We need the upper port shell for the middle body of a hovering underwater vehicle. x runs to port from the centreline, y aft from the nose, z up; all in mm.

Outside line: crown radius 1,700 with its top at z 564, side radius 1,200 and widest at x 500, z 365, joined by radius 70. Other shells meet it at y 562, y 1,285 and z 365; a deck rail ends at x 84. Frames at y 575 and 1,025 will be cut to your inner face. They and their brackets have M6 threads at (x, y) 145, 779; 250 and 400, 1,031; 145 and 400, 1,271. M4 pairs for latch keepers, 18 apart, lie at x 210 and 425, y 569.5.

Two 190 bore tunnels cross the skin: through (408, 678, 375), falling outboard at 55 degrees, and from (419, 905, 391), rising outboard at 32. A hand must reach a plug at (150, 1,075).

The sea floods both sides; flow presses with 3.4 kPa. Ten a year.

With water on both sides this shell carries only flow and handling, so stiffness and a fair line matter more than strength. I form it from ASA sheet: ten a year pay for a simple mould, but not for an injection tool.

The wall is 5.8 mm after thinning. As a flat strip over the 450 mm between frames it sees 0.75 x 0.0034 x 450² / 5.8² = 15 MPa, and the curve makes it stiffer. The wall also takes flush M6 heads: the countersink is 3.4 mm deep and leaves 2.4 mm under it.

Openings are routed after forming. Each tunnel's edge is blended over 15 mm, within the sheet's thickness, so that water turns in without a sharp lip. The plug's opening is 301 mm long and runs out to x 208, which leaves room for a gloved hand. Gaps are 1.5 mm to the other shells and 1 mm to the rail. A 20 mm vent is drilled near the shoulder.

The model, in build123d:

```python
"""Port deck."""

import math
from functools import cache
from typing import NamedTuple
from build123d import *

HALF, SPLIT, DECK, KEEL = 500, 365, 564, 100
CROWN_R, BELLY_R, SIDE_R, SHOULDER_R = 1700, 850, 1200, 70
WALL = 5.8
SEAM = 1.5
NOSE_SEAM, COVER_SEAM, JOINT, TAPER, TRANSOM = 562, 1285, 1292, 1700, 2235
RISE_R = 3180  # the belly rises on this arc aft of TAPER
CHANNEL = 85
DECK_VENT = (440, 772)
VENT_D = 20
RECESS_R, RECESS_X, RECESS_Y = 118, 90, (1020, 1085)
MOUTH_BLEND = ((-1, 5.2), (2.5, 2.6), (7, 0.8), (14, -0.4))  # out from a tunnel's bore, and under the skin. It is no deeper than the sheet
DECK_LATCH_X, BELLY_LATCH_X = (210, 425), (210,)
KEEPER_Y = 569.5
LATCH_SCREW = 9
PLATE = 12.7
MID_RIB, BATTERY_RIB, STERN_RIB = 1031, 1720, 2066
KNEE = 779
LUG = (25.4, 17, 15.875)
LUG_Y, EXTENSION_Y, SIDE_SCREW = JOINT - PLATE - LUG[1] / 2, JOINT + PLATE / 2, 35
SHELL_SCREW_X = {KNEE: ((145,), ()), MID_RIB: ((250, 400), (200, 380)), LUG_Y: ((145, 400), (145, 360)), EXTENSION_Y: ((145, 400), (145, 360)),
                 BATTERY_RIB: ((145, 400), (145, 360)), STERN_RIB: ((145, 424), (360,))}  # on the deck, and on the belly
BOW_TUNNEL, BOW_SLOPE = (408, 678, 375), -55
SIDE_TUNNEL, SIDE_SLOPE = (419, 905, 391), 32
AFT_TUNNEL, AFT_SLOPE = (200, 2140, 277), 38
LINER_D = 200
LINER_WALL = 4.9
LINER_L = 396
MOUTH_D = LINER_D - 2 * LINER_WALL
CLEAR = {3: 3.4, 4: 4.5, 5: 5.5, 6: 6.6, 8: 9, 10: 11, 24: 26}
SIDES = (1, -1)
PORT, AFT, UP = Vector(1, 0, 0), Vector(0, 1, 0), Vector(0, 0, 1)


def sin(degrees):
    return math.sin(math.radians(degrees))


def cos(degrees):
    return math.cos(math.radians(degrees))


def seat(at, out, across=None):
    """A place on a face: z points out of it."""
    return Plane(Vector(at), x_dir=across, z_dir=Vector(out)).location


def normal(place):
    return Plane(place).z_dir


def sunk(places, depth):
    return [place * Pos(0, 0, -depth) for place in places]


def outline(*corners, on=Plane.XY):
    """A closed outline. A third number rounds its corner, or breaks it if it is negative."""
    with BuildSketch() as sketch:
        Polygon(*[corner[:2] for corner in corners], align=None)
        for a, b, *size in corners:
            if size and size[0]:
                vertex = sketch.vertices().sort_by_distance((a, b, 0))[0]
                fillet(vertex, size[0]) if size[0] > 0 else chamfer(vertex, -size[0])
    return on * sketch.sketch


def window(a0, a1, b0, b1, r=0, on=Plane.XY):
    return outline((a0, b0, r), (a1, b0, r), (a1, b1, r), (a0, b1, r), on=on)


def block(x, y, z, mode=Mode.ADD):
    with Locations((sum(x) / 2, sum(y) / 2, sum(z) / 2)):
        Box(abs(x[1] - x[0]), abs(y[1] - y[0]), abs(z[1] - z[0]), mode=mode)


class Bore(NamedTuple):
    kind: str
    at: Location
    size: float
    depth: float
    lead: float  # how far it starts above its seat, on a sloping face
    threaded: float = 0


HOLE_TABLE = []  # the holes of the pieces built so far, as a drawing lists them


def holes(places, entry, *profile):
    HOLE_TABLE.extend(Bore(entry[0], at, *entry[1:]) for at in places)
    tool = Solid.revolve(Face(Wire.make_polygon([(0, d / 2, z) for d, z in profile])), 360, Axis.Z)
    with Locations(*places):
        add(tool, mode=Mode.SUBTRACT)


def drill(places, d, depth, lead=0, kind="drill"):
    holes(places, (kind, d, depth, lead), (0, lead), (d, lead), (d, -depth), (0, -depth))


def countersink(places, thread, depth, lead=0):
    """For an ISO 10642 head."""
    head, d = 2.24 * thread, CLEAR[thread]
    holes(places, ("countersink", thread, depth, lead), (0, lead), (head + 2 * lead, lead), (d, (d - head) / 2), (d, -depth), (0, -depth))


def crossing(a, ra, b, rb):
    """Where two circles cross, to port."""
    way = (b - a).normalized()
    along = (ra**2 - rb**2 + (b - a).length ** 2) / (2 * (b - a).length)
    return max((a + way * along + way.cross(UP) * side * math.sqrt(ra**2 - along**2) for side in SIDES), key=lambda p: p.X)


@cache
def girth():
    """The port half of the midship section, keel to deck: centre, radius and the slope of the normal where each arc ends."""
    belly, side, crown = Vector(0, KEEL + BELLY_R), Vector(HALF - SIDE_R, SPLIT), Vector(0, DECK - CROWN_R)
    bilge = crossing(belly, BELLY_R - SHOULDER_R, side, SIDE_R - SHOULDER_R)
    shoulder = crossing(crown, CROWN_R - SHOULDER_R, side, SIDE_R - SHOULDER_R)
    slope = lambda a, b: math.degrees(math.atan2(b.Y - a.Y, b.X - a.X))
    return [(belly, BELLY_R, slope(belly, bilge)), (bilge, SHOULDER_R, slope(side, bilge)), (side, SIDE_R, slope(side, shoulder)),
            (shoulder, SHOULDER_R, slope(crown, shoulder)), (crown, CROWN_R, 90)]


def knuckles(start, end):
    """The turns at which one arc of the section gives way to the next. 0 is the port side, 90 the deck."""
    port = [arc[2] for arc in girth()[:-1]]
    return [start, *sorted(t for k in port for t in (k, 180 - k, 360 + k, -180 - k) if start < t < end), end]


def hull_point(turn, y, inset=0):
    centre, radius, _ = next(arc for arc in girth() if math.degrees(math.asin(sin(turn))) <= arc[2])
    x, z = math.copysign(1, cos(turn)) * centre.X + (radius - inset) * cos(turn), centre.Y + (radius - inset) * sin(turn)
    if y > TAPER and sin(turn) < -1e-9:
        z = KEEL + RISE_R - math.sqrt((KEEL + RISE_R - z) ** 2 - (y - TAPER) ** 2)
    return Vector(x, y, z)


def hull_arcs(start, end, y, inset=0):
    turns, arcs = knuckles(start, end), []
    for a, b in zip(turns, turns[1:]):
        first, middle, last = (hull_point(t, y, inset) for t in (a, (a + b) / 2, b))
        arcs.append(Edge.make_line(first, last) if y > TAPER and sin(a) * sin(b) < 0 else Edge.make_three_point_arc(first, middle, last))
    return arcs


def hull_seat(x, y, top):
    """A place on the deck or the belly, square to the section."""
    turn = math.degrees(math.acos(x / CROWN_R)) if top else -math.degrees(math.acos(x / BELLY_R))
    out = Vector(cos(turn), 0, sin(turn))
    return seat(hull_point(turn, y), out, AFT.cross(out))


def swept(face, top):
    """A half section carried along the hull. The belly runs straight as far as TAPER, then on its arc."""
    if top:
        return Solid.extrude(Pos(0, -TAPER, 0) * face, AFT * (TRANSOM + 100))
    axis = Axis((0, TAPER, KEEL + RISE_R), PORT)
    return Solid.extrude(face, AFT * -TAPER).fuse(Solid.make_loft([face.outer_wire().rotate(axis, turn) for turn in (0, 3, 6, 9, 12)]))


@cache
def hull_skin(top):
    start, end = (0, 180) if top else (-180, 0)
    rims = [Edge.make_line(hull_point(t, TAPER), hull_point(t, TAPER, WALL)) for t in (start, end)]
    return swept(Face(Wire(hull_arcs(start, end, TAPER) + hull_arcs(start, end, TAPER, WALL) + rims)), top)


def tunnel_seat(which, side):
    """The ledge of a tunnel: z points out through its mouth, x to the wall that the motor's lead passes."""
    if which == "aft":
        (x, y, z), out, lead = AFT_TUNNEL, (0, cos(AFT_SLOPE), sin(AFT_SLOPE)), (0, -sin(AFT_SLOPE), cos(AFT_SLOPE))
    elif which == "side":
        (x, y, z), out, lead = SIDE_TUNNEL, (side * cos(SIDE_SLOPE), 0, sin(SIDE_SLOPE)), (-side * sin(SIDE_SLOPE), 0, cos(SIDE_SLOPE))
    else:
        (x, y, z), out, lead = BOW_TUNNEL, (side * cos(BOW_SLOPE), 0, sin(BOW_SLOPE)), (side * sin(BOW_SLOPE), 0, -cos(BOW_SLOPE))
    return seat((side * x, y, z), out, lead)


def skin_crossing(start, way, inset):
    """Where a line across the hull leaves its port half, so far under the skin."""
    low = -90
    for centre, radius, high in girth():
        origin = Vector(centre.X, start.Y, centre.Y)
        ahead = (origin - start).dot(way)
        square = ahead**2 - (origin - start).length ** 2 + (radius - inset) ** 2
        hit = start + way * (ahead + math.sqrt(max(square, 0)))
        if square > 0 and low <= math.degrees(math.atan2(hit.Z - origin.Z, hit.X - origin.X)) <= high:
            return hit
        low = high


@cache
def mouth_blend(which, way, side):
    """The rounded lip where a tunnel meets the skin, and the plug of air that ends on it. way: 1 at the mouth that its propeller faces."""
    at = tunnel_seat(which, 1)
    out, turns = normal(at) * way, range(0, 360, 5)
    circle = lambda beyond: [(at * Rot(0, 0, turn) * Pos(MOUTH_D / 2 + beyond, 0, 0)).position for turn in turns]
    ring = lambda points: Wire([Edge.make_spline([(side * p.X, p.Y, p.Z) for p in points], periodic=True, parameters=[*turns, 360])])
    rings = [ring([skin_crossing(p, out, under) for p in circle(beyond)]) for beyond, under in MOUTH_BLEND]
    inner, outer = (ring([p + out * reach for p in circle(MOUTH_BLEND[k][0])]) for k, reach in ((0, -40), (-1, LINER_L)))
    lip, walls = Shell.make_loft(rings), Shell.make_loft([inner, rings[0]]).faces() + Shell.make_loft([rings[-1], outer]).faces()
    return lip.face(), Solid(Shell([lip.face(), *walls, Face(inner), Face(outer)])).fix()


def blend_mouths(side, *mouths):
    for which, way in mouths:
        add(mouth_blend(which, way, side)[1], mode=Mode.SUBTRACT)


def keeper_seats(top):
    return [hull_seat(side * x, KEEPER_Y, top) for x in (DECK_LATCH_X if top else BELLY_LATCH_X) for side in SIDES]


def latch_screws(seats):
    return [at * Pos(side * LATCH_SCREW, 0, 0) for at in seats for side in SIDES]


def shell_screws(y, top):
    """The shells' screws in the frame at y, sunk until the head is flush on the sloping skin. Their heads are painted over"""
    seats = [hull_seat(side * x, y, top) for x in SHELL_SCREW_X[y][not top] for side in SIDES]
    if y == EXTENSION_Y:
        turn = math.degrees(math.asin(SIDE_SCREW / SIDE_R)) * (1 if top else -1)
        seats += [seat(hull_point(t, y), (cos(t), 0, sin(t)), AFT) * Rot(0, 0, 50) for t in (turn, 180 - turn)]
    return sunk(seats, 0.8 * (y == STERN_RIB and not top))


def screws_of_shell(top, aft):
    return [at for y in SHELL_SCREW_X if (y > JOINT) == aft for at in shell_screws(y, top)]


def on_side(places, side):
    return [at for at in places if at.position.X * side > 0]


def recess_opening():
    """The plug's opening. It is cut square to the skin."""
    return window(-RECESS_R, RECESS_R, RECESS_Y[0] - RECESS_R, RECESS_Y[1] + RECESS_R, RECESS_R - 1, Plane(hull_seat(RECESS_X, 0, True)))


@cache
def make_deck(side):
    with BuildPart() as deck:
        add(hull_skin(True))
        block((side * CHANNEL, side * 2 * HALF), (NOSE_SEAM + SEAM, COVER_SEAM - SEAM / 2), (SPLIT + SEAM / 2, 2 * DECK), Mode.INTERSECT)
        drill([tunnel_seat("bow", side)], MOUTH_D, LINER_L, LINER_L)
        drill([tunnel_seat("side", side)], MOUTH_D, 0, LINER_L)
        blend_mouths(side, ("bow", 1), ("bow", -1), ("side", 1))
        if side > 0:
            extrude(recess_opening(), 40, both=True, mode=Mode.SUBTRACT)
        drill([hull_seat(side * DECK_VENT[0], DECK_VENT[1], True)], VENT_D, 10, 1)
        drill(on_side(latch_screws(keeper_seats(True)), side), CLEAR[4], WALL + 2, 1)
        countersink(on_side(screws_of_shell(True, False), side), 6, WALL + 2, 2)
    return deck.part


result = make_deck(1)
```
